- A clear pane for a cabinet door, through which operators watch a magazine. Static must not build up on it, since bonded chips pass behind.
- Datum: the middle of the door leaf, x towards its free edge. The pane lies on the leaf's inner face.
- The leaf's window is 267.5 wide and 650 high. At the free edge, a bay 50 deep and 220 high is left solid for the handle.
- The handle's pocket takes x 119 to 163, within 48 above and below the middle.
- Eight M4 studs stand at x ±144.75, z ±108.5 and ±325.5.
- A safety magnet takes the room above z 350, or on one door the room beyond x 180. Some doors hang upside down.
- Load: a hand leaning on it. Room temperature may vary by 20 °C.
- 60 a year.

Antistatic acrylic, 5 mm thick, stays clear and can be laser cut to any outline, which suits 60 panes a year.

The outline follows the window with a 22 mm lap all round. That gives 311.5 x 694 mm, with the top edge at z 347, 3 mm below the magnet. The studs fall within the lap, with their centres 11 mm from the long edges. A notch 50 mm deep and 176 mm high passes the handle's pocket with 13 mm to spare. The corners have 6 mm radii, because a sharp inner corner would start a crack.

Holes of 5 mm round the 4 mm studs leave 0.5 mm each way. Acrylic grows more than the steel door: 325 × 58e-6 × 20 = 0.4 mm at the outer studs, which this takes up. The pane is the same above and below its middle, so it also fits the doors that hang upside down.

CAD program (build123d, mm):

```python
"""Column pane."""

from build123d import *

RIGHT, BACK, UP = Vector(1, 0, 0), Vector(0, 1, 0), Vector(0, 0, 1)
FRONT = -BACK
ADD, CUT = Mode.ADD, Mode.SUBTRACT


def span(middle, width):
    return middle - width / 2, middle + width / 2


def row(middle, pitch, count):
    return [middle + pitch * (k - (count - 1) / 2) for k in range(count)]


def grid(*axes):
    """All points from an x, a y and a z, each one value or several."""
    xs, ys, zs = (a if isinstance(a, (list, tuple)) else [a] for a in axes)
    return [(x, y, z) for x in xs for y in ys for z in zs]


def facing(point, way, x_dir=None):
    """A place at point with its z along way."""
    return Plane(point, x_dir=x_dir or (BACK if abs(Vector(way).X) > 0.9 else RIGHT), z_dir=way).location


WIDTH = 1450
BASE_Z, STEP_Z, BASE_TOP, LINTEL_Z = 115, 765, 870, 1545
COLUMN = (445, 495)
TUBE = 50
HOOD_TUBE = 30
SKIN = 1.5
SIDE_DOORS = 824
REAR_DOOR_TOP = 1490
B_NARROW = (TUBE, COLUMN[0])
B_WIDE = (COLUMN[1], WIDTH - TUBE)
B_LOW, B_STEP, B_HIGH = (BASE_Z, BASE_Z + TUBE), (STEP_Z - TUBE, STEP_Z), (BASE_TOP - TUBE, BASE_TOP)
H_CORNER = (WIDTH - SKIN - TUBE, WIDTH - SKIN)
H_WIDE = (COLUMN[1], H_CORNER[0])
H_STEP, H_SILL, H_LINTEL = ((z, z + HOOD_TUBE) for z in (STEP_Z, BASE_TOP, LINTEL_Z))
PANE, PANE_HOLE = 5, 5
DOOR_GAP = 3
DOOR_SIZES = {
    "Single door": (B_NARROW[1] - B_NARROW[0] - 2 * DOOR_GAP, B_STEP[0] - B_LOW[1] - 2 * DOOR_GAP),
    "Paired door": ((B_WIDE[1] - B_WIDE[0] - 3 * DOOR_GAP) / 2, B_HIGH[0] - B_LOW[1] - 2 * DOOR_GAP),
    "Column door": ((SIDE_DOORS - 3 * DOOR_GAP) / 2, LINTEL_Z - H_STEP[1] - 2 * DOOR_GAP),
    "Bay door": ((H_WIDE[1] - H_WIDE[0] - 3 * DOOR_GAP) / 2, REAR_DOOR_TOP - H_SILL[1] - 2 * DOOR_GAP),
}
DOOR_STILE, DOOR_RAIL, HANDLE_BAY, PANE_LAP = 70, 47, (50, 220), 22


def door_studs(kind):
    width, height = DOOR_SIZES[kind]
    return grid(span(0, width - 2 * DOOR_STILE + PANE_LAP), 0, row(0, round((height - 2 * DOOR_RAIL) / 3), 4))


STANDING = (Align.CENTER, Align.CENTER, Align.MIN)


def rods(d, points, way, length, mode=ADD):
    with Locations(*(facing(p, way) for p in points)):
        Cylinder(d / 2, length, align=STANDING, mode=mode)


def prism(sketch, places, length, mode=ADD):
    """Extrudes a sketch along the z of each place."""
    solid = extrude(sketch, length, dir=UP, mode=Mode.PRIVATE)
    with Locations(*places):
        add(solid, mode=mode)


def outline(points, radius=0):
    if sum(a[0] * b[1] - a[1] * b[0] for a, b in zip(points, [*points[1:], points[0]])) < 0:
        points = points[::-1]
    with BuildSketch() as sketch:
        Polygon(*points, align=None)
        if radius:
            fillet(sketch.vertices(), radius)
    return sketch.sketch


def door_window(kind, lap):
    """The opening of a glazed door, which leaves a bay round the handle; with a lap, its pane."""
    width, height = DOOR_SIZES[kind]
    x, z = width / 2 - DOOR_STILE + lap, height / 2 - DOOR_RAIL + lap
    bay_x, bay_z = x - HANDLE_BAY[0], HANDLE_BAY[1] / 2 - lap
    return outline([(-x, -z), (x, -z), (x, -bay_z), (bay_x, -bay_z), (bay_x, bay_z), (x, bay_z), (x, z), (-x, z)], 6 if lap else 20)


kind = "Column door"

with BuildPart() as part:
    prism(door_window(kind, PANE_LAP), [facing((0, PANE, 0), FRONT)], PANE)
    rods(PANE_HOLE, door_studs(kind), BACK, PANE, CUT)

result = part.part
```
